- The upper end piece of a boom strut, between the clamp on its spring rods and a cross pin that rests in a slotted channel under the boom.
- Datum: the clamp's rod-side end, on its flat seat. The clamp is 84 mm long, its screw holes are at 18 and 66 mm, and its M8 screws reach 15 mm past the seat.
- The cross pin's centre is 174 mm from the datum and 6 mm below the seat. Its knurled middle is 10.05 mm across.
- The channel is 25 mm wide inside, its roof is 20 mm above the pin, and a 2 mm washer goes on each side of the finger.
- At the pin, 3 kN acts up to 30 degrees off the strut's line, pulling away from the seat.
- Exposed to salt spray. 1,500 a year.

This is a cantilever held by two screws, so it is deepest near the inner screw. It is milled from aluminium flat bar and anodised.

The thickness is 20 mm: with two washers in a 25 mm channel, 0.5 mm stays free on each side. The nose has a 13 mm radius about the pin, which leaves 8 mm of metal round the reamed 10 mm hole and 7 mm below the channel's roof.

That nose rises 7 mm above the seat, so a ramp leads up to it. With its 10 mm fillet the ramp starts just past 85 mm, clear of the clamp's end at 84 mm.

The belly is one 460 mm arc, from a heel 22 mm deep to a greatest depth of 29 mm. At the inner screw, 1,500 N × 108 mm over 1,659 mm³ gives 98 MPa, under half the yield. The screw holes are drilled through at 6.8 mm and threaded M8 for 20 mm, more than the screws' 15 mm.

The model, in FreeCAD:

```python
"""Finger."""

import FreeCAD as App
import Part
from FreeCAD import Vector
from math import acos, atan2, cos, degrees, hypot, radians, sin

M8 = 8
M8_CORE = 6.8
PLATE_L = 84
CLAMP_PITCH = 48
CLAMP_HOLES = [(PLATE_L + side * CLAMP_PITCH) / 2 for side in (-1, 1)]
FINGER_T, FINGER_REACH, FINGER_DROP, FINGER_HEEL, FINGER_BELLY_R = 20, 174, 6, 22, 460
FINGER_NOSE_R, RAMP_AT, RAMP_L, RAMP_R, FINGER_TAP = 13, 89, 8, 10, 20
SLIDE_PIN_D = 10


def corner_angle(a, b, opposite):
    """The angle between the sides a and b of a triangle."""
    return degrees(acos((a**2 + b**2 - opposite**2) / (2 * a * b)))


def finger_outline():
    """A flat seat for the clamp, a ramp up to the round nose, and a belly that runs from the nose to the heel."""
    pin, heel, top = Vector(FINGER_REACH, 0, -FINGER_DROP), Vector(0, 0, -FINGER_HEEL), FINGER_NOSE_R - FINGER_DROP
    dx, dz = pin.x - heel.x, pin.z - heel.z
    turn = corner_angle(hypot(dx, dz), FINGER_BELLY_R - FINGER_NOSE_R, FINGER_BELLY_R)
    angle = atan2(dz, dx) - radians(turn)
    outward = Vector(cos(angle), 0, sin(angle))
    chin = pin + outward * FINGER_NOSE_R
    belly_centre = pin - outward * (FINGER_BELLY_R - FINGER_NOSE_R)
    belly_low = belly_centre - Vector(0, 0, FINGER_BELLY_R)
    nose_top = Vector(FINGER_REACH, 0, top)
    nose_tip = pin + Vector(FINGER_NOSE_R, 0, 0)
    upper = Part.makePolygon(
        [heel, Vector(0, 0, 0), Vector(RAMP_AT, 0, 0), Vector(RAMP_AT + RAMP_L, 0, top), nose_top]
    )
    nose = Part.Arc(nose_top, nose_tip, chin).toShape()
    belly = Part.Arc(chin, belly_low, heel).toShape()
    return Part.Wire(upper.Edges + [nose, belly])


profile = Part.Face(finger_outline())
profile.translate(Vector(0, -FINGER_T / 2, 0))
finger = profile.extrude(Vector(0, FINGER_T, 0))

# the two cross edges at the foot and the head of the ramp
ramp_edges = [
    edge
    for edge in finger.Edges
    if RAMP_AT - 1 < edge.CenterOfMass.x < RAMP_AT + RAMP_L + 1 and abs(edge.CenterOfMass.y) < 1
]
finger = finger.makeFillet(RAMP_R, ramp_edges)

finger = finger.cut(
    Part.makeCylinder(SLIDE_PIN_D / 2, FINGER_T, Vector(FINGER_REACH, -FINGER_T / 2, -FINGER_DROP), Vector(0, 1, 0))
)
for x in CLAMP_HOLES:
    core = Part.makeCylinder(M8_CORE / 2, 2 * FINGER_HEEL, Vector(x, 0, 0), Vector(0, 0, -1))
    thread = Part.makeCylinder(M8 / 2, FINGER_TAP, Vector(x, 0, 0), Vector(0, 0, -1))
    finger = finger.cut(core.fuse(thread))

result = finger
Part.show(result)
```
